A prosthetic thumb sits on a plastic carrier, 37 mm long with a 5 mm bore, that swings between two end walls 0.3 mm away. Each end turns on its own short axle, so 60 are needed a year, all to one drawing. From the carrier's rear face as datum, the rear wall has a brass bearing of 5 mm bore and 2.28 mm thickness, the front wall a blind 5.2 mm seat 4.6 mm deep, and M3 set screws reach into the bore at 6.2 and 33.5 mm to hold the axles. The rear one carries about 150 N across its axis; both must come out rearward for service, and sweat gets in.

Sweat and a 150 N side load on a 5 mm journal call for stainless steel, turned from 303 bar.

The diameter is 4.96 mm, for a running fit in the 5 mm brass. The load acts about 1.4 mm outside the carrier, so bending is 150 × 1.4 = 210 N mm, or 19 MPa with the end's hole taken off. The 4 mm groove is weaker. It begins 4.6 mm inside the carrier, and with the load taken up midway along that stretch of bore it sees at most 150 × (1.4 + 2.3) = 555 N mm, or 88 MPa, under half of the 190 MPa at which 303 may yield.

At 18 mm long, most of the stub lies in the carrier. Its groove is centred 10 mm from one end, so the rear stub stands out 3.8 mm and the front one 4.5 mm, and one drawing serves both. The groove is 3.15 mm wide for the 3 mm screw and cut to 4 mm diameter.

A 2.5 mm hole, 4 mm deep and tapped M3, takes a screw that draws the stub out rearward. Chamfers of 0.4 mm lead it in.

The model, in FreeCAD:

```python
"""Swing axle. One of two stubs that turn with the carrier; a set screw in its groove keeps it in.
Z = 0 is the stub's own rear end, not the carrier's rear face; Z runs forward."""

import FreeCAD as App
import Part
from FreeCAD import Vector

AXLE_D = 4.96
AXLE_L = 18
AXLE_EDGE = 0.4
AXLE_GROOVE_AT, AXLE_GROOVE_W, AXLE_GROOVE_D = 10, 3.15, 4  # for the tip of a set screw
AXLE_PULL_D, AXLE_PULL_L = 2.5, 4  # a screw turned into its end draws it out

axle = Part.makeCylinder(AXLE_D / 2, AXLE_L)
axle = axle.makeChamfer(AXLE_EDGE, [e for e in axle.Edges if isinstance(e.Curve, Part.Circle)])

groove_start = Vector(0, 0, AXLE_GROOVE_AT - AXLE_GROOVE_W / 2)
groove = Part.makeCylinder(AXLE_D, AXLE_GROOVE_W, groove_start).cut(
    Part.makeCylinder(AXLE_GROOVE_D / 2, AXLE_GROOVE_W, groove_start)
)
axle = axle.cut(groove)
axle = axle.cut(Part.makeCylinder(AXLE_PULL_D / 2, AXLE_PULL_L))

result = axle.removeSplitter()
Part.show(result)
```
